The front of a tracked toy must be carried, on each side, by the inside of the track.

- Datum: a pin hole at the outer face of a fixed ABS beam. The beam is 7.8 mm thick; the hole is 4.9 mm at its middle and widens to 4.98 mm toward both ends, with 6.1 x 0.8 mm counterbores at both faces.
- Behind the beam the next layer follows after 0.2 mm.
- The track offers a row of hook tips to run on, 9.7 mm below the hole's centre and from 0.7 to 2.7 mm out from the face.
- Higher parts of the links begin 2.9 mm out and must not be rubbed.
- The track has 0.3 mm of side play each way.
- Load: up to 6 N, if the whole vehicle leans on one side. The track runs at 0.16 m/s.
- It turns freely, without oil, and a child can fit and remove it.
- 40,000 a year.

There is under 3 mm between beam and cheeks, too little for a wheel, a separate axle and its head. So wheel and pin are one moulding that turns in the beam's hole. Acetal runs dry on ABS and springs well enough for a snap end.

The disc has a radius of 9.65 mm and is 2.0 mm thick at most. That covers most of the hook row, 1.4 mm of it, and, at rest, lies 0.8 mm off the higher parts of the links. It needs this gap: under load the pin's play of 0.18 mm over 6.2 mm lets the disc's lower edge lean out by 0.27 mm, and with 0.1 mm of end play and the track's 0.3 mm that makes 0.67 mm, which leaves 0.13 mm. A disc of 2.4 mm would cover more of the row, but its gap of 0.4 mm would be 0.27 mm too small, and they could rub.

The pin is 4.8 mm across and smooth, without friction ribs. Inward thrust is taken by the disc's face, which meets the beam after 0.1 mm; the collar in the near counterbore has 0.2 mm to go to its floor. Outward thrust is taken by the lips at the slit end. The slit end snaps through the hole and ends flush with the back of the beam. At the collar, 6 N on a lever of 2.0 mm gives 12 N mm. The slit begins 0.9 mm further on, and there one half of the shank, with a section modulus of about 1 mm³, may have to take it alone: about 12 MPa, still far below the 60 MPa or so at which acetal yields.

The pin lies in the mould's parting, and one slide cores its bore.

The part in CadQuery (millimetres):

```python
"""Road roller."""

import math
import cadquery as cq

M = 8
PIN, PIN_BORE, COLLAR, LIP = 4.8, 3, 5.9, 5.3
SLIT, SLIT_ROOT = 1.2, 1.6  # the slit that lets a pin's end spring, and how near it comes to the middle of the collar
DRAFT = 0.7  # degrees, on the disc's faces
LOW = 16
TREAD = 4.5
HOOK_TIP = 1.8
IDLER_R = LOW - TREAD  # hinge line of the links round an idler and under the road roller
ROAD_R, ROAD_WIDE = IDLER_R - HOOK_TIP - 0.05, 2  # it runs on the inner row of hooks, and clears the links' cheeks when it leans


def turned(*profile):
    """A solid of revolution about Z, from (radius, z) corners."""
    return cq.Workplane("XZ").polyline(profile).close().revolve(360, (0, 0, 0), (0, 1, 0))


def pin_catch():
    """A lip on each springy half of a pin's end; they look along X.

    A lip is the shank's own round set outward, so it fades toward the slit and passes the hole once its half has sprung in.
    It has a ramp of 35 degrees to go in and one of 45 to come out: about 15 N and 25 N by hand."""
    stand = (LIP - PIN) / 2
    foot = PIN / 2 - stand - 0.1
    lip = turned((0, 7), (foot, 7), (PIN / 2, 7.35), (PIN / 2, 7.4), (foot, 7.9), (0, 7.9))
    return (
        lip.translate((-stand, 0, 0))
        .union(lip.translate((stand, 0, 0)))
        .cut(cq.Workplane("XY").circle(PIN_BORE / 2 + 0.2).extrude(2 * M))
    )


def half_pin():
    """A pin's end with its half of the collar, from z = 0 downward, for pieces that carry one of their own."""
    pin = turned(
        (0, -0.1), (COLLAR / 2, -0.1), (COLLAR / 2, 0.7), (PIN / 2, 0.7),
        (PIN / 2, 7.2), (2.1, 7.9), (PIN_BORE / 2, 7.9),
        (PIN_BORE / 2 - 0.1, 1), (0, 1),
    )
    slit = cq.Workplane("XY").box(SLIT, M, M).translate((0, 0, SLIT_ROOT + M / 2))
    return pin.union(pin_catch()).cut(slit).rotate((0, 0, 0), (1, 0, 0), 180)


def make_road_roller():
    """A wheel on a smooth pin of its own. It carries the front of the rover, and leads the lower run up to the front idler.

    z = 0 is the disc's inner face, 0.1 mm out from the beam's outer face; Z looks outward, and the pin points down."""
    half = 1.5 * M
    lean = half * math.tan(math.radians(DRAFT))
    disc = (
        cq.Workplane("YZ")
        .polyline([
            (-half, lean), (0, 0), (half, lean),
            (half, ROAD_WIDE - lean), (0, ROAD_WIDE), (-half, ROAD_WIDE - lean),
        ])
        .close()
        .extrude(half, both=True)
        .intersect(cq.Workplane("XY").circle(ROAD_R).extrude(M / 2, both=True))
    )
    return disc.union(half_pin())


result = make_road_roller()
```
